- The bone of a robot finger between knuckle and middle joint.
- Datum: knuckle axis along x at y = z = 0. z runs to the fingertip, +y is the gripping side.
- Knuckle: a seat 13.6 mm wide with a 5 mm stud on each side, reaching x = ±8.9. Bend 0 to 86°. The seat's hood, 11.2 mm wide, stands behind the rocker up to z = 11.7.
- At (y 6, z 6.2), a 2 mm pin, 16 mm long with 0.2 mm chamfers, carries a 7.4 mm rocker hub and two 4.2 mm balls, 3 mm wide and centred at x = ±5.3. Each ball pulls up to 210 N, the rocker up to 200 N.
- At (-2, 42), a 2 mm pin carries the middle link: 13.6 mm wide, cheek radius 3.9 mm, leaning back 11° when straight, bend 102° from there.
- At (-4.2, 45), a 2 mm pin carries a central 2 mm thick coupling link, which passes inside the middle link's 9.4 mm channel.
- All three pins are ground to 2.02 mm and pressed into this link's 2 mm holes.
- A 2 mm thick pull rod runs at x = 0 from the rocker to the middle link, with the fingertip sensor's lead beside it.
- A pad carrier sits on the gripping side at y = 3, z = 10 to 31.5, with tongues 9.3 mm apart over their outsides.
- Neighbouring fingers: stay within x = ±10.5.
- 1,600 a year, dry indoor use.

Both ends must straddle a 13.6 mm wide neighbour, so the link is a fork at each end, 13.8 mm inside and 16.4 mm outside. That leaves 1.3 mm walls. Behind the middle joint the rounded edges of the back thin them to 0.5 mm at the slot's corners, but the pin's load runs down the flat of the walls.

The cross pin loads them most. Less its chamfers it bears on 0.9 mm of each wall: (2 × 210 + 200) / (2 × 2 × 0.9) = 172 MPa of bearing pressure. Aluminium 7075-T6 takes that at low mass. Bosses thicken the walls to 2 mm round the knuckle studs.

Between the forks the section is a channel open to the gripping side, with 3.5 mm sides and a 1.3 mm back. It takes the carrier's tongues and leaves a way through for rods and wires.

The coupling pin cannot span the fork, because the middle link turns there. It sits in a single lug, 3.5 mm thick, beside the coupling link.

The link is milled from bar, with all pivot holes reamed across it.

The model, in CadQuery:

```python
"""First link."""

import math
import cadquery as cq

PRESS = 2
PLAY = 0.1
HALF, CORNER = 8.2, 5.5  # half the width, and the radius of the back's edges
FORK, CHANNEL = 6.9, 4.7  # half-widths inside a fork and inside a link
LEAN = 11
MIDDLE_PIVOT = (-2, 42)
BOSS, CHEEK = 2.6, 3.9  # radii of a fork's eye and of the cheek that turns in it
CROSS_PIN = (6, 6.2)
ANCHOR_PIN = (MIDDLE_PIVOT[0] - 2.2, MIDDLE_PIVOT[1] + 3)
FIRST_BACK = -9
FIRST_RIM = 3
FIRST_ROOT = 12.3
LINK_SHEET = 2
STUD_D = 5
STUD_FACE = 8.9


def tan(degrees):
    return math.tan(math.radians(degrees))


def lever(plane, *eyes):
    """The taut outline round eyes (u, v, radius), given counterclockwise."""
    outs = []
    for a, b in zip(eyes, eyes[1:] + eyes[:1]):
        outs.append(math.atan2(b[1] - a[1], b[0] - a[0]) - math.acos((a[2] - b[2]) / math.dist(a[:2], b[:2])))

    def rim(eye, angle):
        return (eye[0] + eye[2] * math.cos(angle), eye[1] + eye[2] * math.sin(angle))

    path = plane.moveTo(*rim(eyes[0], outs[-1]))
    for i, eye in enumerate(eyes):
        start, end = outs[i - 1], outs[i]
        if i > 0:
            path = path.lineTo(*rim(eye, start))
        middle = start + (end - start) % (2 * math.pi) / 2
        path = path.threePointArc(rim(eye, middle), rim(eye, end))
    return path.close()


def pocket(x0, x1, y0, z0, z1, radius=0):
    """A cutter, open to the gripping side, with its edges along y rounded."""
    block = cq.Workplane("XY").box(x1 - x0, 20 - y0, z1 - z0, centered=False)
    if radius:
        block = block.edges("|Y").fillet(radius)
    return block.translate((x0, y0, z0))


y, z = MIDDLE_PIVOT
side = cq.Workplane("YZ")
width = HALF + 1

# side outline: back, fork, eye, and the root round the stud and the cross pin
profile = (
    side.polyline([(-10, FIRST_ROOT), (-6, FIRST_ROOT), (-6, 0), (y, 0), (y, z), (-10, z - 8 * tan(LEAN))])
    .close()
    .extrude(width, both=True)
)
fork = (
    side.polyline([
        (y, 0),
        (FIRST_RIM, 0),
        (FIRST_RIM, z - 6),
        (y + BOSS * math.cos(math.radians(20)), z + BOSS * math.sin(math.radians(20))),
        (y, z),
    ])
    .close()
    .extrude(width, both=True)
)
profile = (
    profile.union(fork)
    .union(side.moveTo(y, z).circle(BOSS).extrude(width, both=True))
    .union(lever(side, (0, 0, 6), (*CROSS_PIN, BOSS)).extrude(width, both=True))
    .union(side.moveTo(3.5, 6.95).rect(7, 5.9).extrude(width, both=True))
)

link = (
    cq.Workplane("XY")
    .box(2 * HALF, 12 - FIRST_BACK, 60, centered=False)
    .edges("|Z and <Y")
    .fillet(CORNER)
    .translate((-HALF, FIRST_BACK, -10))
    .intersect(profile)
)

# studs, then the room inside the link
link = (
    link.union(side.circle(4.2).extrude(STUD_FACE, both=True))
    .cut(pocket(-FORK, FORK, -20, -20, FIRST_ROOT, 1.6))
    .cut(pocket(-CHANNEL, CHANNEL, FIRST_BACK + 1.3, 0, 60))
    .cut(pocket(-FORK, 0, y - CHEEK - 0.3, z - 9, 60, 1.1))
)

# lug for the coupling link
lug_plane = cq.Workplane("YZ", origin=(LINK_SHEET / 2 + PLAY, 0, 0))
lug_width = CHANNEL + 0.3 - LINK_SHEET / 2 - PLAY
anchor = lever(lug_plane, (y - 2.2, z - 3, 1.8), (y, z, 2.2), (*ANCHOR_PIN, 1.85)).extrude(lug_width)
anchor = anchor.union(
    lug_plane.polyline([
        (FIRST_BACK + 1, z - 6),
        (y, z - 6),
        (y, z),
        (FIRST_BACK + 1, z - (y - FIRST_BACK - 1) * tan(LEAN)),
    ])
    .close()
    .extrude(lug_width)
)
link = link.union(anchor).cut(pocket(CHANNEL - PLAY, FORK, y - CHEEK - 0.3, z - 9.5, 60, 1.1))

# pin holes
link = (
    link.cut(side.circle(STUD_D / 2).extrude(STUD_FACE + 1, both=True))
    .cut(side.pushPoints([CROSS_PIN, MIDDLE_PIVOT]).circle(PRESS / 2).extrude(width, both=True))
    .cut(cq.Workplane("YZ", origin=(CHANNEL, 0, 0)).moveTo(*ANCHOR_PIN).circle(PRESS / 2).extrude(-4))
)

result = link
```
